Please design the top surface of the left wing panel of a mapping drone. x runs aft from the root leading edge, y outboard from the centre line.

| y | leading edge | trailing edge | crest |
|---|---|---|---|
| 325 | 39 | 586 | 52 |
| 500 | 84 | 520 | 39.5 |
| 700 | 150 | 455 | 26 |
| 950 | 237 | 470 | 21.5 |
| 1785 | 525 | 702 | 14.5 |

The crest lies at 29% of the chord, with a hollow run aft. A tip cap starts at y = 1775. Ribs and stringers under the skin leave fields mostly 60 mm wide or less, but about 75 mm over the elevon's servo and about 90 mm along the trailing edge outboard of the elevon.

A 4 mm fin fills the joint from y = 325 to 329, aft of x = 425. An elevon lies between y = 1135 and 1640. It hinges 50 mm ahead of the trailing edge on a cloth strip under the skin. An M6 lock screw at (152, 378) is turned from above. Crews lever the panel off at the joint with a thin blade.

It works outdoors from -20 to 40 C. Sixty a year.

At 1.45 m long and curved both ways, this is a job for a formed sheet. ASA stands the weather, and one form is cheap enough for 60 a year. With support every 60 mm or less over most of it, 0.8 mm is enough to hold the profile. Even in the widest field, 90 mm, the 125 Pa of level flight (15 kg on 1.2 m2 of wing) bows it by less than 0.5 mm. It is bonded down while warm, so that it stays taut in use.

Everything else is routed in plan:

- The elevon's bay is cut out to the trailing edge. Its front edge stops 0.45 mm ahead of the hinge line, so the cloth strip bridges a narrow slit and seals it. The inside corners have the 2 mm radius that the cutter leaves.
- At the joint a notch out to y = 329.15 clears the fin by 0.15 mm.
- Two slits, 48 and 42 mm long, reach out to y = 327 and let the blade into the seam.
- An 8 mm hole passes the lock screw.

The skin ends 0.15 mm short of the joint and of the tip cap, so neither seam binds.

The model, in CadQuery:

```python
"""Left upper skin. Here y runs toward the right tip, so the finished part lies at negative y; z runs up from the chord plane."""

import math
import cadquery as cq

JOINT, TIP = 325, 1785
TIP_ROUND = 10
SKIN_TIP = TIP - TIP_ROUND
PLAN = [
    (0, 0, 634, 58),
    (100, 3, 632, 58),
    (200, 14, 619, 56),
    (JOINT, 39, 586, 52),
    (400, 57, 562, 47.5),
    (500, 84, 520, 39.5),
    (600, 116, 480, 31.5),
    (700, 150, 455, 26),
    (800, 185, 448, 23.5),
    (875, 211, 454, 22.3),
    (950, 237, 470, 21.5),
    (TIP, 525, 702, 14.5),
]
REFLEX = (2.38, 3.2, 1.9, 0.8)  # Bernstein weights of the upper surface: crest at 29% of the chord, hollow toward the trailing edge
SKIN = 0.8
GLUE = 0.15  # bond line under the skins
SEAM = 0.09  # half the bond line between upper and lower skin
JOINT_GAP = 0.15  # each skin stops this short of the wing joint
PANEL_BAYS = 40  # lofted sections
TRIM_R = 2  # inside corners that the trimming cutter leaves
TRIM_OVER = 4  # cuts run so far out of the skin
LOCK_X = 152
LOCK_Y = 378
LOCK_HOLE = 8
PRY_SLOTS, PRY_W = ((62, 110), (280, 322)), 2  # slits in the seam, in which the panel is levered off
FIN_T = 4
FIN_ROOT_X = 425
FIN_HEEL_X = 602
ELEVON_Y = (1135, 1640)
ELEVON_CHORD = 50
HINGE_GAP = 0.45
HINGE_SWEEP = math.degrees(math.atan2(PLAN[-1][2] - PLAN[-2][2], PLAN[-1][0] - PLAN[-2][0]))


def cos(degrees):
    return math.cos(math.radians(degrees))


def steps(start, end, count):
    return [start + (end - start) * k / count for k in range(count + 1)]


def mid(pair):
    return (pair[0] + pair[1]) / 2


def span(pair):
    return pair[1] - pair[0]


def faired(rows, at, straight_end=False):
    """The other columns of a table at any value of its first, on curves that never overshoot the rows."""
    k = max(min(sum(row[0] <= at for row in rows) - 1, len(rows) - 2), 0)
    last, length = len(rows) - 2, rows[k + 1][0] - rows[k][0]
    t = (at - rows[k][0]) / length

    def rate(i, j):
        return (rows[i + 1][j] - rows[i][j]) / (rows[i + 1][0] - rows[i][0])

    def slope(i, j):
        if i == 0:
            return 0
        if i > last - straight_end:
            return rate(last, j)
        a, b = rate(i - 1, j), rate(i, j)
        return 2 * a * b / (a + b) if a * b > 0 else 0

    return [(1 + 2 * t) * (1 - t) ** 2 * rows[k][j] + t * (1 - t) ** 2 * length * slope(k, j) + t * t * (3 - 2 * t) * rows[k + 1][j] + t * t * (t - 1) * length * slope(k + 1, j)
            for j in range(1, len(rows[0]))]


def station(y):
    """Leading edge, trailing edge and crest."""
    return faired(PLAN, abs(y), straight_end=True)


def contour(y, u):
    """x and distance from the chord plane. u runs from 0 to 1."""
    lead, trail, crest = station(y)
    s = u * u
    fullness = sum(math.comb(3, k) * w * s**k * (1 - s) ** (3 - k) for k, w in enumerate(REFLEX))
    return lead + (trail - lead) * s, SEAM + crest * u * (1 - s) * fullness + SKIN * s


def surface(y, u, inset=0):
    """x and z of a point that lies so far under the outer surface."""
    (x, h), (xa, ha), (xb, hb) = (contour(y, u + step) for step in (0, -1e-5, 1e-5))
    run = math.hypot(xb - xa, hb - ha)
    return x + inset * (hb - ha) / run, h - inset * (xb - xa) / run


def surface_edge(y, inset, overrun=0):
    """The aerofoil's curve from the leading edge aft; overrun carries it on past the trailing edge."""
    end = 1 + overrun / span(station(y)) / 2
    shares = [share**1.3 for share in steps(0, 1, 20)]
    points = [surface(y, end * share, inset) for share in shares]
    return cq.Edge.makeSpline([cq.Vector(x, y, z) for x, z in points], parameters=shares)


def band(outer, inner):
    """A closed wire from two curves."""
    return cq.Wire.assembleEdges([
        outer,
        cq.Edge.makeLine(outer.endPoint(), inner.endPoint()),
        inner,
        cq.Edge.makeLine(inner.startPoint(), outer.startPoint()),
    ])


BAY_ENDS = steps(JOINT + JOINT_GAP, SKIN_TIP - JOINT_GAP, PANEL_BAYS)
PANEL_STATIONS = [BAY_ENDS[0], mid(BAY_ENDS), *BAY_ENDS[1:]]  # one more section in the first bay


def section(y):
    square_end = station(y)[1] - surface(y, 1, SKIN)[0]  # the trailing edge is trimmed upright
    return band(surface_edge(y, 0), surface_edge(y, SKIN, square_end))


def hinge_x(y):
    return station(y)[1] - ELEVON_CHORD / cos(HINGE_SWEEP)


# All that is routed out of the skin, in plan
gap = HINGE_GAP / cos(HINGE_SWEEP)
elevon = (
    cq.Workplane("XY")
    .polyline([(hinge_x(y) - gap, y) for y in ELEVON_Y] + [(station(y)[1] + 2 * TRIM_OVER, y) for y in ELEVON_Y[::-1]])
    .close()
    .extrude(80)
    .edges("|Z")
    .fillet(TRIM_R)
)
lock = cq.Workplane("XY").center(LOCK_X, LOCK_Y).circle(LOCK_HOLE / 2).extrude(80)

blank = cq.Solid.makeLoft([section(y) for y in PANEL_STATIONS])
shell = cq.Workplane(obj=blank).cut(elevon).cut(lock)
for slit, width in [((FIN_ROOT_X - TRIM_OVER, FIN_HEEL_X), FIN_T + GLUE), *[(slit, PRY_W) for slit in PRY_SLOTS]]:
    shell = shell.cut(
        cq.Workplane("XY")
        .center(mid(slit), JOINT - TRIM_OVER)
        .rect(span(slit), 2 * (TRIM_OVER + width))
        .extrude(80)
        .edges("|Z")
        .fillet(TRIM_R)
    )

result = shell.mirror("XZ")
```
